This part is the right half of the forearm cover on a classroom robot arm, 200 a year; it carries no payload, only pupils' hands. Take the elbow axis and the arm's mid-plane as datum, x toward the wrist axis at 110 mm and z toward the back: the metal frame's leg lies 21.5 mm out, 22 mm wide, with an M3 thread at x 11.5 and a bush flange of 12 x 1 mm on the axis that must be kept in, and from x 70 a servo bracket 27 mm wide needs steadying. The left half meets it at the mid-plane with an M3 insert at x 60, z -15 and a 3 mm dowel at x 52, z 19.5, a 42.6 mm snap cap with four barbs closes the elbow, the elbow end turns in a 53 mm opening and a 39 mm hub turns at the wrist, and the joints fold 92 and 84 degrees forward, 60 and 66 back.

With no payload to carry, the cover can be a 2.5 mm PETG skin. It prints on its seam, which keeps the outside and the cap's seat clean. Its inside lies 22 mm from the mid-plane, 0.5 mm clear of the frame.

At the elbow a 22 mm pad rests on the frame's leg. A pocket 12.5 mm wide and 1.2 mm deep centres on the bush's flange and keeps the bush in. One M3 screw beside it is hidden under the cap, whose seat has four pockets for the barbs. The round cheek is 52 mm across, which leaves 0.5 mm in its opening.

At the far end two ribs straddle the bracket with 0.25 mm of play each, and a 40 mm bore clears the wrist's hub.

Folding forward needs more room than folding back. So the front wall runs only from x 24 to 69.5, and the back wall from 12 to 92. Raised band and slanting grooves shape the outside.

The part in CadQuery (millimetres):

```python
"""Forearm shell right."""

import math
import cadquery as cq

LINK_L = 110
M3_CLEAR = 3.4
M3_HEAD_ROOM = 6.4
LONG_POST = 45
LEAD_IN = 0.4
IDLER_FLANGE = (12, 1)
HORN_FACE = 19.5
SHEET = 2
YOKE_L = 25
YOKE_W = 22
CRADLE_L = LINK_L - YOKE_L - LONG_POST
CRADLE_W = 27
SHELL_FIXING = (11.5, 0)
SHELL_HALF, SHELL_WALL, SHELL_EDGE = 24.5, 2.5, 5
BAND_W, BAND_HALF, BAND_DRAFT = 21.5, 27, 15
GROOVE_W, GROOVE_DEEP, SEAM_HALF, SEAM_LAND = 3.4, 1.1, 5, 1
ELBOW_CAP, WRIST_CAP = 42.6, 35
RIM_W = 4.7
RIM_T = 5
DISC_FACE = 29.5
HUB_W = 2
JOINT_GAP = 0.5
PRINT_PLAY = 0.25
CAP_SLOT_ANGLE = -43
CATCH_COUNT, CATCH_ARC, CATCH_DEEP, CATCH_H = 4, 34, 1, 2.4
BARB = 0.6
BARB_R = 2.5
BARB_H = 1.2
SHELL_RIB_L, SHELL_RIB_T, SHELL_RIB_TIP = 5, 2.5, 13
SHELL_BOSS_D = 7.6
SHELL_SEAT = 20.6
DOWEL_D = 3
DOWEL_L = 12
DOWEL_BOSS_D = 6.4
DEPTHS = (25.3, 24.6, 17.5)
OUTLINE = [(0, 0), (17, -19), (24, -21.5), (24, -35), (69.5, -35), (69.5, -19), (77, -18), (93.5, -15),
           (LINK_L, 0), (92, 16), (92, 35), (12, 35), (12, 22)]
GROOVES = [((29, 9), (39, 22.5)), ((87, 9), (78, 19.5)), ((29, -9), (42, -22.5)), ((91, -9), (80, -20.5))]
NEXT_D = WRIST_CAP + 2 * HUB_W
SCREW = (60, -15)
DOWEL = (52, 19.5)


def circle_of(pcd, first=45, count=4):
    return [(pcd / 2 * math.cos(a), pcd / 2 * math.sin(a)) for a in (math.radians(first + k * 360 / count) for k in range(count))]


def side(y):
    """The workplane that faces outward at y from the seam."""
    return cq.Workplane("XZ", origin=(0, -y, 0))


def bores(y, points, d, depth):
    """Flat-ended holes, from the plane inward."""
    return side(y).pushPoints(points).circle(d / 2).extrude(-depth)


def bosses(y, points, d, height):
    return side(y).pushPoints(points).circle(d / 2).extrude(height)


def turned(points, arc=360, start=0):
    """A body of revolution about the joint's axis through (r, distance from the seam) points."""
    return (
        cq.Workplane("XZ")
        .polyline(points).close()
        .revolve(arc, (0, 0, 0), (0, 1, 0))
        .rotate((0, 0, 0), (0, 0, 1), start)
        .rotate((0, 0, 0), (1, 0, 0), 90)
    )


def link_form(inset):
    root, middle, tip = (depth - inset for depth in DEPTHS)
    return (
        cq.Workplane("XZ")
        .moveTo(0, root)
        .threePointArc((LINK_L / 2, middle), (LINK_L, tip))
        .lineTo(LINK_L, -tip)
        .threePointArc((LINK_L / 2, -middle), (0, -root))
        .close()
        .extrude(SHELL_HALF - inset)
        .faces("<Y").edges("%CIRCLE")
        .fillet(SHELL_EDGE - inset)
    )


def groove(start, end):
    """Each groove slants over the side, then runs straight across the front or back."""
    (x0, z0), (x1, z1) = start, end
    slant = GROOVE_W / 2 * math.hypot(x1 - x0, z1 - z0) / abs(z1 - z0)
    knee, out = z1 + math.copysign(1.5, z1), math.copysign(32, z1)
    points = [(x0 - slant, z0), (x1 - slant, z1), (x1 - GROOVE_W / 2, knee), (x1 - GROOVE_W / 2, out),
              (x1 + GROOVE_W / 2, out), (x1 + GROOVE_W / 2, knee), (x1 + slant, z1), (x0 + slant, z0)]
    return side(0).polyline(points).close().extrude(SHELL_HALF)


def joint_disc(cap, face):
    """The round cheek of a joint, with the pad that bears on the yoke."""
    inner, pad, hub, rim = SHELL_HALF - SHELL_WALL, HORN_FACE + SHEET, cap / 2 + HUB_W, cap / 2 + RIM_W
    disc = turned([(0, pad), (YOKE_W / 2, pad), (YOKE_W / 2, inner), (hub, inner), (hub, face - RIM_T), (rim, face - RIM_T),
                   (rim, face - LEAD_IN), (rim - LEAD_IN, face), (0, face)])
    return disc.union(bosses(pad, [SHELL_FIXING], SHELL_BOSS_D, inner - pad))


def cap_seat(body, cap, face, angle):
    r = cap / 2 + PRINT_PLAY
    body = body.cut(bores(face, [(0, 0)], 2 * r, face - SHELL_HALF))
    inner, outer, low, high = cap / 2 - CATCH_DEEP, r + 0.5, SHELL_HALF, SHELL_HALF + CATCH_H
    for k in range(CATCH_COUNT):
        start = angle - CATCH_ARC / 2 + k * 360 / CATCH_COUNT
        body = body.union(turned([(inner, low), (outer, low), (outer, high), (inner, high)], CATCH_ARC, start))
    barb_places = circle_of(cap - 2 * (CATCH_DEEP - BARB + BARB_R), angle, CATCH_COUNT)
    return (
        body
        .cut(bores(SHELL_HALF + BARB_H + PRINT_PLAY, barb_places, 2 * (BARB_R + PRINT_PLAY), BARB_H + PRINT_PLAY))
        .cut(turned([(0, face - 0.4), (r - 0.1, face - 0.4), (r + 0.3, face), (0, face)]))
        .cut(bores(SHELL_HALF, [SHELL_FIXING], M3_CLEAR, SHELL_HALF))
    )


def link_room():
    """The hollow of a shell, which leaves a land along the seam of the front wall."""
    land = cq.Workplane("XY").box(LINK_L, SEAM_HALF, LINK_L, centered=False).translate((0, -SEAM_HALF, -LINK_L))
    return link_form(SHELL_WALL).cut(land).union(link_form(SHELL_WALL + SEAM_LAND))


def link_half():
    body = link_form(0)
    for start, end in GROOVES:
        body = body.cut(groove(start, end))
    band = (
        side(SHELL_HALF - GROOVE_DEEP)
        .center(LINK_L / 2, 0)
        .rect(LINK_L, BAND_W)
        .extrude(BAND_HALF - SHELL_HALF + GROOVE_DEEP, taper=BAND_DRAFT)
    )
    body = (
        body
        .union(link_form(GROOVE_DEEP))
        .union(band)
        .cut(link_room())
        .intersect(side(-1).polyline(OUTLINE).close().extrude(DISC_FACE + 2))
        .cut(bores(DISC_FACE, [(LINK_L, 0)], NEXT_D + 2 * JOINT_GAP, DISC_FACE))
        .union(joint_disc(ELBOW_CAP, DISC_FACE))
    )
    body = (
        cap_seat(body, ELBOW_CAP, DISC_FACE, CAP_SLOT_ANGLE)
        .union(bosses(0, [SCREW], SHELL_BOSS_D, SHELL_HALF - SHELL_WALL + 0.5))
        .union(bosses(SHELL_SEAT - 3, [SCREW], SHELL_BOSS_D + 2, SHELL_HALF - SHELL_SEAT + 1))
        .union(bosses(0, [DOWEL], DOWEL_BOSS_D, SHELL_HALF - SHELL_WALL))
        .cut(bosses(0, [DOWEL], DOWEL_D + 0.2, DOWEL_L / 2 + 0.2))
    )
    # two ribs straddle the cradle and steady the far end
    wall, low = SHELL_WALL / 2 - SHELL_HALF, CRADLE_W / 2 + PRINT_PLAY
    rib = [(wall, low), (-SHELL_RIB_TIP - 1, low), (-SHELL_RIB_TIP, low + 1), (-SHELL_RIB_TIP, low + SHELL_RIB_T), (wall, low + SHELL_RIB_T)]
    for way in (1, -1):
        body = body.union(
            cq.Workplane("YZ", origin=(LINK_L - CRADLE_L, 0, 0))
            .polyline([(y, way * z) for y, z in rib]).close()
            .extrude(SHELL_RIB_L)
        )
    return body


result = (
    link_half()
    .cut(bores(BAND_HALF, [SCREW], M3_HEAD_ROOM, BAND_HALF - SHELL_SEAT))
    .cut(bores(BAND_HALF, [SCREW], M3_CLEAR, BAND_HALF))
    # the pad centres on the idler bush's flange, and keeps it in
    .cut(bores(HORN_FACE + SHEET + IDLER_FLANGE[1] + 0.2, [(0, 0)], IDLER_FLANGE[0] + 2 * PRINT_PLAY, SHEET))
)
```
